- The visible cap on the outer side of a robot's hub wheel. It also keeps the tyre from walking off, and comes off for a tyre change.
- Datum: the end face of the bearing carrier it bolts to, positive outward.
- Carrier: 27 mm across, three M2.5 threads 4.5 deep on a 21 mm circle. A pilot 11.7 mm across stands 0.8 high, with a 10 mm rubber head on it up to +1.3. A collar 31 mm across lies below -5.9.
- Tyre: a rubber lip from 61.5 mm diameter outward, its face at -5.7 when free, wants about 0.4 of squeeze. It lies in a round recess 68 mm across; the sidewall is at -4.6.
- Nothing may reach past +9, screw heads included.
- Kicks, mop water, up to 78 N sideways from the tyre.
- 30,000 a year.

The cap presses on rubber for years, and a plastic one would creep and let go. I die-cast it in A380 with its holes in place, so it needs no machining, then paint it satin black.

The rim is 67.4 mm across, 0.3 a side inside the tyre's recess. Its back lies at -6.1, which squeezes the lip by 0.4 mm, and its front is flush with the sidewall.

The carrier stands well out of the wheel, so the middle rises in a boss 35 mm across and 7.5 high. The wall is about 1.5 mm, or 2.9 at the top where the screws sit, and the boss flows into the rim with a 5 mm radius, which helps the metal fill and spreads a kick.

Under the screws 1.2 mm of metal rests on the carrier. Counterbores 1.7 deep sink low heads of 1.3. A 12 mm recess finds the pilot and clears the rubber head. The boss ends at +2.9.

CAD program (OpenSCAD, mm):

```openscad
// Front cover, drawn about z, outward up. z = 0 is the middle of the tyre; the datum, the carrier's end face, is at z = SEAT_TOP.

$fn = 180;
eps = 0.01;

TYRE_W = 43;
SIDE = TYRE_W / 2;
COVER_D = 67.4;
COVER_EDGE = 0.5;
COVER_T = 1.5;  // wall
BOSS_D = 35;
BOSS_H = 7.5;
BOSS_EDGE = 2;
BOSS_ROOT = 5;
BOSS_TOP = SIDE + BOSS_H;
DRAFT = 3;
COVER_SCREWS = 3;
COVER_PCD = 21;
COUNTERBORE_D = 6;
COUNTERBORE_H = 1.7;
COVER_HOLE_D = 2.9;
SEAT_TOP = 26.1;
PILOT_D = 12;

back = SIDE - COVER_T;
wall = BOSS_D / 2 - COVER_T;
ceiling = BOSS_TOP - COVER_T;

function lean(height, angle = DRAFT) = height * tan(angle);

function unit(v) = v / norm(v);
function point(c) = [c[0], c[1]];

// The arc of radius r that rounds corner p between its neighbours a and b.
function arc(a, p, b, r, steps = 24) =
    let (u = unit(a - p), v = unit(b - p),
         half = acos(u * v) / 2,
         inward = unit(u + v),
         centre = p + inward * r / sin(half),
         middle = atan2(-inward[1], -inward[0]),
         sweep = sign(cross(v, u)) * (180 - 2 * half))
    [for (i = [0 : steps])
        let (t = middle + sweep * (i / steps - 0.5))
        centre + r * [cos(t), sin(t)]];

// Half a round piece from (r, z) corners; a third number rounds the corner.
module section(corners) {
    n = len(corners);
    polygon([for (i = [0 : n - 1])
        let (c = corners[i])
        each len(c) == 3
            ? arc(point(corners[(i + n - 1) % n]), point(c), point(corners[(i + 1) % n]), c[2])
            : [c]]);
}

module shell() {
    rotate_extrude()
        section([
            [0, BOSS_TOP],
            [BOSS_D / 2, BOSS_TOP, BOSS_EDGE],
            [BOSS_D / 2 + lean(BOSS_H), SIDE, BOSS_ROOT],
            [COVER_D / 2 - lean(COVER_T), SIDE, COVER_EDGE],
            [COVER_D / 2, back],
            // The hollow of the front cover: a pad for the screws, and a recess for the seat's pilot.
            [wall + lean(BOSS_TOP - back), back, BOSS_ROOT - 0.5],
            [wall + lean(BOSS_TOP - SEAT_TOP), SEAT_TOP, 0.8],
            [PILOT_D / 2 + lean(ceiling - SEAT_TOP), SEAT_TOP],
            [PILOT_D / 2, ceiling],
            [0, ceiling]
        ]);
}

module screw_hole() {
    translate([0, 0, -COUNTERBORE_H])
        cylinder(h = COUNTERBORE_H + eps,
                 r1 = COUNTERBORE_D / 2 - lean(COUNTERBORE_H),
                 r2 = COUNTERBORE_D / 2 + lean(eps));
    translate([0, 0, -BOSS_H])
        cylinder(h = BOSS_H, d = COVER_HOLE_D);
}

module cover() {
    difference() {
        shell();
        for (i = [0 : COVER_SCREWS - 1])
            rotate([0, 0, i * 360 / COVER_SCREWS])
                translate([COVER_PCD / 2, 0, BOSS_TOP])
                    screw_hole();
    }
}

cover();
```
